- Places twelve magnets on a steel disc and stops them flying outward.
- Datum: the disc's face, on the axis. The disc is 90 across.
- Magnets: 15 across, 5 thick, 6.6 g each, at radius 37, every 30 degrees from 15. They sit directly on the steel.
- A spacer 28 across clamps the cage to the disc. It has a 10.4 nose and M3 screws at radius 10, at 60, 180 and 300 degrees.
- M4 jacking screws pass at radius 17, at 15, 135 and 255 degrees. On the opposite disc their tips arrive at 105, 225 and 345 degrees and need locating.
- The stator's face is 6 from the datum.
- Up to 1,050 rpm: 3 N outward on each magnet.
- The cage must not short the magnets' field.
- 3,000 a year.

Steel would lead the field from one magnet to the next, so the cage is 5052 aluminium, laser cut from 1 mm sheet and anodised. One millimetre is enough to stop a magnet that pushes with 3 N, and stays far below the stator.

The holes are 15.2, so the magnets drop in with 0.2 of play, and nearly 4 of metal is left between them. The cage is only 82 across, so each hole opens at the rim. The mouth is 13.5 wide, less than the magnet's 15, so the magnet can't leave.

Six 4.5 holes at radius 17 serve both discs with one part: three pass the jacking screws, and on the opposite disc the other three catch their tips and line the two discs up. The bore is 10.7, with three 3.4 holes for the clamping screws.

The part in FreeCAD (millimetres):

```python
"""Magnet cage. It places the magnets and keeps them from flying outward. Of its six 4.5 holes, three pass the jacking screws;
in the upper cage the other three take their tips, which lines the lower disc up with the spacer's threads."""

import FreeCAD as App
import Part
from FreeCAD import Vector
from math import cos, radians, sin

M3_CLEAR = 3.4
M4_CLEAR = 4.5
NOSE_D = 10.4  # the spacer's nose
DISC_BORE, JACK_R = NOSE_D + 0.3, 17  # it centres on the spacer; circle of the jacking threads
MAGNET_D = 15
MAGNET_R = 37
POLES = 12
POLE_START = 180 / POLES  # half a pitch off a screw, so that of two like discs, face to face, each north meets a south
CAGE_D, CAGE_T, CAGE_PLAY = 82, 1, 0.2
SPACER_SCREW_R = 10


def polar(r, angle):
    return Vector(r * cos(radians(angle)), r * sin(radians(angle)), 0)


def circle_of(r, count, start=0):
    return [polar(r, start + i * 360 / count) for i in range(count)]


SPACER_HOLES = circle_of(SPACER_SCREW_R, 3, 60)
JACK_HOLES = circle_of(JACK_R, 3, POLE_START)
MAGNET_PLACES = circle_of(MAGNET_R, POLES, POLE_START)

cuts = [Part.makeCylinder(DISC_BORE / 2, CAGE_T)]
cuts += [Part.makeCylinder((MAGNET_D + CAGE_PLAY) / 2, CAGE_T, p) for p in MAGNET_PLACES]
cuts += [Part.makeCylinder(M3_CLEAR / 2, CAGE_T, p) for p in SPACER_HOLES]
cuts += [Part.makeCylinder(M4_CLEAR / 2, CAGE_T, p) for p in JACK_HOLES + [Vector(p.x, -p.y, 0) for p in JACK_HOLES]]

cage = Part.makeCylinder(CAGE_D / 2, CAGE_T).cut(cuts).removeSplitter()

result = cage
Part.show(result)
```
